Ring-shaped end stop for a piston that carries magnets down toward a thin metal floor.

- Datum: its underside, z up, on the axis.
- Seat: 34 mm across and 0.8 mm deep, round a pocket of 29.7 mm. A tube with a 32 mm bore closes over it at z = 2.0.
- An O-ring of 34.5 mm bore lies round it above the seat.
- The piston's flat shoulder, 31.7 mm across, lands at z = 2.0. The magnets below it, 28.8 mm across, pass through.
- Load when landed: 483 N of air and 135 N of magnetic pull. It may give 0.1 mm at most, or the magnets near the floor.
- To lift off, air at 0.25 MPa from below must act on the whole 32 mm piston; up to 189 N is needed.
- -10 to 60 °C, grease, 3,000 a year.

Stiffness and area settle this ring. Its bore matches the pocket at 29.7 mm, so all of it lies on metal, and the shoulder gets a ledge 1 mm wide. Less the slits that is 92 mm², and 618 / 92 = 6.7 MPa. TPU of 60 Shore D, at roughly 200 MPa, would give 6.7 / 200 × 2 = 0.07 mm at room temperature. At 60 °C it keeps only about half that stiffness and would give 6.7 / 100 × 2 = 0.13 mm, 0.03 mm more than allowed. The ring is therefore moulded in a harder TPU, about 74 Shore D, of a grade that keeps at least 150 MPa at 60 °C: 6.7 / 150 × 2 = 0.09 mm. A soft rubber would let the magnets down too far.

If the shoulder sealed on the ring, air would lift only the area inside 29.7 mm: 693 mm² × 0.25 = 173 N, less than the 189 N needed. Four slits, 1 mm wide and 0.7 mm deep, cross the top face and lead air out to the piston's rim.

At 34 mm across and 2 mm high the ring fills its seat and is trapped under the tube, so nothing else fastens it. Its height sets the magnets' clearance. The mould therefore parts at the top face, and one plate alone governs that size.

The part in FreeCAD (millimetres):

```python
"""Lower damper. Origin in its underside"""

import FreeCAD as App
import Part
from FreeCAD import Vector

BORE = 32
POCKET_D = 29.7
SEAL_STEP_H = 1.2
DAMPER_SEAT_H = 0.8
LOWER_DAMPER_D = 34
LOWER_DAMPER_BORE = POCKET_D  # all of it lies on metal; it bears 6.7 MPa at the highest pressure and, in TPU of 74 Shore D that keeps 150 MPa at 60 °C, gives 0.09 there
LOWER_DAMPER_H = DAMPER_SEAT_H + SEAL_STEP_H  # gauged to 0.05 each way
SLITS, SLIT_W, SLIT_H = 4, 1, 0.7  # let air past the seated piston

damper = Part.makeCylinder(LOWER_DAMPER_D / 2, LOWER_DAMPER_H)
damper = damper.cut(Part.makeCylinder(LOWER_DAMPER_BORE / 2, LOWER_DAMPER_H))

slit_l = LOWER_DAMPER_D - LOWER_DAMPER_BORE
slit = Part.makeBox(
    slit_l, SLIT_W, SLIT_H,
    Vector(BORE / 2 - slit_l / 2, -SLIT_W / 2, LOWER_DAMPER_H - SLIT_H),
)
for i in range(SLITS):
    angle = 180 / SLITS + i * 360 / SLITS
    damper = damper.cut(slit.rotated(Vector(0, 0, 0), Vector(0, 0, 1), angle))

result = damper
Part.show(result)
```
